Under the middle of a quadcopter, the roots of four separate rotor arms have to be clamped upward against the main plate. The clamping piece takes M3 screws from below at (±20.3, ±20.3) and (±20, 0) mm from the craft's centre. M2 screws on a 20 mm square about the same centre hold the circuit boards; their heads sit on 5 mm washers above this piece and must stay reachable from below with it in place. The floor lies 3 mm under the arms, and neither the piece nor its screws may touch it. Each arm lifts with 11 N at a point 61.8 mm out from its corner screw. The yearly need is 1,500, at low cost and without carbon fibre.

Only 3 mm lies between arm and floor, so thickness decides this piece. A 2 mm sheet of phenolic laminate, with all six M3 holes countersunk to 5.8 mm, keeps plate and screw heads 1 mm off the floor. Thicker sheet would use up that gap.

Each arm brings a bending moment of 11 N x 61.8 mm = 0.68 N m, which this plate and the main plate take between them. The outline therefore runs out round each corner screw, with about 4.5 mm from hole centre to edge, and the whole is about 50 mm square.

Four ovals of 8.8 x 5.8 mm lie on the diagonals. Their inner ends are concentric with the board screws to within 0.06 mm and clear the 5 mm washers by at least 0.34 mm all round, so a board screw can be turned or taken out with the arms still clamped. The outline and ovals are routed flat, with the countersinks all on one face.

CAD program (OpenSCAD, mm):

```openscad
// Brace plate, drawn turned over: the countersinks open upward here, at z = 2, and face down once it lies under the arms.
// The four ovals reach the board screws.

$fn = 96;
eps = 0.01;

PLATE_T = 2;
QUARTERS = [[1, 1], [-1, 1], [-1, -1], [1, -1]];  // front right, front left, rear left, rear right
SIDES = [1, -1];
POST_XY = 20.3;
SIDE_X = 20;
ARM_POSTS = [for (q = QUARTERS) q * POST_XY];
SIDE_SCREWS = [for (s = SIDES) [s * SIDE_X, 0]];
M3_CLEAR = 3.2;
SINK_D = 5.8;  // DIN 7991 M3 heads are 5.7 to 6 across
BRACE_EDGE = [[0, 19.2, 42], [25.8, 27.2, 5], [23.6, 10, 20], [25.4, 0, 12]];
ACCESS_XY = 11.1;
ACCESS_L = 8.8;
ACCESS_W = 5.8;
ARC_STEPS = 24;  // facets in each rounded corner

function xy(p) = [p[0], p[1]];
function unit(v) = v / norm(v);

// Points of the arc that rounds corner p, between its neighbours a and b
function corner_arc(a, p, b, r) =
    let (
        u = unit(a - p),
        v = unit(b - p),
        angle = acos(u * v),
        centre = p + unit(u + v) * r / sin(angle / 2),
        from = p + u * r / tan(angle / 2) - centre,
        start = atan2(from[1], from[0]),
        sweep = -sign(cross(u, v)) * (180 - angle)
    )
    [for (i = [0 : ARC_STEPS])
        let (t = start + sweep * i / ARC_STEPS)
        centre + r * [cos(t), sin(t)]];

// An outline from corners [x, y, radius]
module corners(points) {
    n = len(points);
    polygon([
        for (i = [0 : n - 1])
            each corner_arc(
                xy(points[(i + n - 1) % n]),
                xy(points[i]),
                xy(points[(i + 1) % n]),
                points[i][2]
            )
    ]);
}

function mirrored(points) =
    [for (i = [len(points) - 1 : -1 : 0])
        let (p = points[i])
        if (p[0] != 0) [-p[0], p[1], p[2]]];

function mirrored_y(points) =
    [for (i = [len(points) - 1 : -1 : 0])
        let (p = points[i])
        if (p[1] != 0) [p[0], -p[1], p[2]]];

module both_halves(half) {
    corners(concat(half, mirrored(half)));
}

module slot(length, width) {
    hull()
        for (s = SIDES)
            translate([s * (length - width) / 2, 0])
                circle(d = width);
}

// Through hole with a 90 degree countersink at the top face
module countersunk_hole() {
    r = M3_CLEAR / 2;
    sink_r = SINK_D / 2;
    rotate_extrude()
        polygon([
            [0, -eps],
            [r, -eps],
            [r, PLATE_T - (sink_r - r)],
            [sink_r + eps, PLATE_T + eps],
            [0, PLATE_T + eps]
        ]);
}

difference() {
    linear_extrude(PLATE_T)
        difference() {
            both_halves(concat(BRACE_EDGE, mirrored_y(BRACE_EDGE)));
            for (a = [45 : 90 : 315])
                rotate(a)
                    translate([norm([ACCESS_XY, ACCESS_XY]), 0])
                        slot(ACCESS_L, ACCESS_W);
        }
    for (p = concat(ARM_POSTS, SIDE_SCREWS))
        translate(p)
            countersunk_hole();
}
```
